An aluminium upright of 20 x 40 mm stands on a 6 mm aluminium deck plate in a serving robot, held only by screws into its end, and needs bracing where it is weakest, across its 20 mm depth. Take the middle of its end as datum: the wide face lies 10 mm away and has two 6 mm slots, 10 mm to each side of the middle, that accept M5 slot nuts; the plate has M5 threads 30 mm from the datum on that side, also 10 mm to each side. The brace must hold 10 N m when the robot is pushed or brakes. A plastic cover hangs 6.5 mm in front of the face and ends 17 mm above the plate. With three uprights in each robot, 4,500 are needed a year.

The gap under the cover decides the thickness: 3 mm of steel and a 2.75 mm button head fill 5.75 of the 6.5 mm. So I check whether 3 mm is strong enough. If the upright tips about its far edge, the plate screws lie 40 mm away and take 10,000 / 40 = 250 N. The web pulls 18.5 mm from the screw line, where two 5.5 mm holes leave 29 mm of width: 250 × 18.5 / 43.5 = 106 MPa, under half of the yield stress. Tipping the other way is worse: the floor leg then turns about its end, only 9 mm past the plate screws. They take 10,000 / 9 = 1,111 N, and the whole 10 N m bends the leg at its holes: 10,000 / 43.5 = 230 MPa, just under the 235 MPa at which S235 yields. So 3 mm holds, but by itself with hardly any reserve. The reserve lies in the two screws in the upright's end, which I left out: 10 mm from its near edge, they would hold the 10 N m with 500 N each.

An angle of mild steel, laser-cut with one bend, is enough. It is 40 mm wide, like the upright, so that it covers both slots. The upper screws sit 42 mm above the plate, to hold the upright well up its face, and the leg ends 12 mm higher. The floor leg runs 9 mm past its screws. All four holes are 5.5 mm, which leaves play to press the angle square into its corner before tightening.

The model, in FreeCAD:

```python
"""Upright foot. Origin at the middle of the upright's end."""

import math
import FreeCAD as App
import Part
from FreeCAD import Vector

CLEAR = {2.9: 3.4, 3: 3.4, 3.5: 4.2, 4: 4.5, 5: 5.5, 6: 6.6, 8: 9}
SHEET = 3
FOOT_HOLE, FOOT_ROW, SLOT_PITCH = 20, 42, 20

UP = Vector(0, 0, 1)
FORE = Vector(0, -1, 0)


def peg(at, way, length, d):
    """A round bar from a point."""
    return Part.makeCylinder(d / 2, length, Vector(*at), way)


def folded(y0, y1, height, t, x0, x1):
    """A strip of thickness t, bent up at y1 on an inside radius of t."""
    yc, zc = y1 - 2 * t, 2 * t  # centre of the bend
    c = math.sqrt(0.5)

    def at(y, z):
        return Vector(x0, y, z)

    section = Part.Wire([
        Part.LineSegment(at(y0, 0), at(yc, 0)).toShape(),
        Part.Arc(at(yc, 0), at(yc + 2 * t * c, zc - 2 * t * c), at(y1, zc)).toShape(),
        Part.LineSegment(at(y1, zc), at(y1, height)).toShape(),
        Part.LineSegment(at(y1, height), at(y1 - t, height)).toShape(),
        Part.LineSegment(at(y1 - t, height), at(y1 - t, zc)).toShape(),
        Part.Arc(at(y1 - t, zc), at(yc + t * c, zc - t * c), at(yc, t)).toShape(),
        Part.LineSegment(at(yc, t), at(y0, t)).toShape(),
        Part.LineSegment(at(y0, t), at(y0, 0)).toShape(),
    ])
    return Part.Face(section).extrude(Vector(x1 - x0, 0, 0))


y = -SLOT_PITCH / 2
foot = folded(y - FOOT_HOLE - 9, y, FOOT_ROW + 12, SHEET, -SLOT_PITCH, SLOT_PITCH)
for k in (1, -1):
    foot = foot.cut(peg((k * SLOT_PITCH / 2, y - FOOT_HOLE, 0), UP, SHEET, CLEAR[5]))
    foot = foot.cut(peg((k * SLOT_PITCH / 2, y, FOOT_ROW), FORE, SHEET, CLEAR[5]))

result = foot
Part.show(result)
```
